- Two of these carry the finger guard on the outlet side of a 119 mm fan; 80,000 a year.
- Datum: the fan's rear face and axis, heights away from the fan.
- Fixing: four M4 screws with 8 mm heads, on a 104.8 mm square. Each rib uses two neighbouring holes.
- Rings to hold: eight, of 1.6 mm wire, mean diameters 16 to 114 mm in steps of 14, all with their tops at height 4.3.
- Each ring needs a joint to each rib at two places.
- Both ribs must lie at the same height and not touch.
- Total height at most 8 mm.
- Load: about 26 g of rings, in shocks of 10 g.
- Indoor air, sometimes damp; the guard must conduct to the earthed frame.

Two straight diagonals would cross in the middle and need two heights. A V avoids that: each rib runs from one hole towards the axis and back out to the next, and passes 3.1 mm from the centre.

The wire is 1.8 mm mild steel, bent on a CNC machine, welded to the rings and chromed afterwards. The V's bend has a 7.5 mm radius and ends 7.5 mm from the axis, so even the smallest ring, at 8 mm, crosses a straight piece. Outside the largest ring each leg cranks down 4.3 mm at 45°, which puts the leg on top of the rings and the eye on the fan's face. The total height is 6.1 mm.

The eyes are 4.6 mm inside and wrap 280°, so an M4 head clamps them well. The crank's bends have an inside radius of one wire diameter.

The model, in OpenSCAD:

```openscad
// Guard rib. A V of wire with legs along x and y; each is cranked down to an eye.
// z is the fan's axis and points away from the fan; z = 0 is the middle of the legs' wire, 5.2 mm above the fan's rear face.

$fn = 96;
eps = 0.01;

FAN_PITCH = 104.8;
RIB_WIRE = 1.8;
RIB_RISE = 4.3;
RIB_KNEE = 59.5;
RIB_BEND_R = 2.7;
RIB_V_R = 7.5;
EYE_D = 4.6;
EYE_WRAP = 280;
NECK_R = 2.7;
EYE_R = (EYE_D + RIB_WIRE) / 2;
EYE_AT = FAN_PITCH / sqrt(2);
NECK_ANGLE = acos(NECK_R / (NECK_R + EYE_R));
NECK_AT = EYE_AT - (NECK_R + EYE_R) * sin(NECK_ANGLE);

BEND_ANGLE = 45;
BEND_T = RIB_BEND_R * tan(BEND_ANGLE / 2);  // from a corner of the crank to the end of its bend

// Wire bent about z, counterclockwise from the angle start
module bend(r, start, angle) {
    rotate(start)
        rotate_extrude(angle = angle)
            translate([r, 0]) circle(d = RIB_WIRE);
}

// Straight wire in the xz plane, tilted from z towards x; runs eps into its neighbours
module straight(from, length, tilt = 90) {
    translate(from)
        rotate([0, tilt, 0])
            translate([0, 0, -eps]) cylinder(h = length + 2 * eps, d = RIB_WIRE);
}

module crank() {
    straight([RIB_V_R, 0, 0], RIB_KNEE - BEND_T - RIB_V_R);
    translate([RIB_KNEE - BEND_T, 0, -RIB_BEND_R])
        rotate([90, 0, 0]) bend(RIB_BEND_R, 90 - BEND_ANGLE, BEND_ANGLE);
    straight([RIB_KNEE + BEND_T * cos(BEND_ANGLE), 0, -BEND_T * sin(BEND_ANGLE)],
             RIB_RISE / sin(BEND_ANGLE) - 2 * BEND_T, 90 + BEND_ANGLE);
    translate([RIB_KNEE + RIB_RISE + BEND_T, 0, RIB_BEND_R - RIB_RISE])
        rotate([90, 0, 0]) bend(RIB_BEND_R, 270 - BEND_ANGLE, BEND_ANGLE);
    straight([RIB_KNEE + RIB_RISE + BEND_T, 0, -RIB_RISE],
             NECK_AT - RIB_KNEE - RIB_RISE - BEND_T);
}

module eye() {
    translate([NECK_AT, NECK_R, -RIB_RISE])
        bend(NECK_R, -90, NECK_ANGLE + 0.2);  // runs a little into the eye
    translate([EYE_AT, 0, -RIB_RISE])
        bend(EYE_R, 90 + NECK_ANGLE - EYE_WRAP, EYE_WRAP);
}

module leg() {
    crank();
    eye();
}

module rib() {
    translate([RIB_V_R, RIB_V_R, 0]) bend(RIB_V_R, 180, 90);
    leg();
    mirror([1, -1, 0]) leg();
}

rib();
```
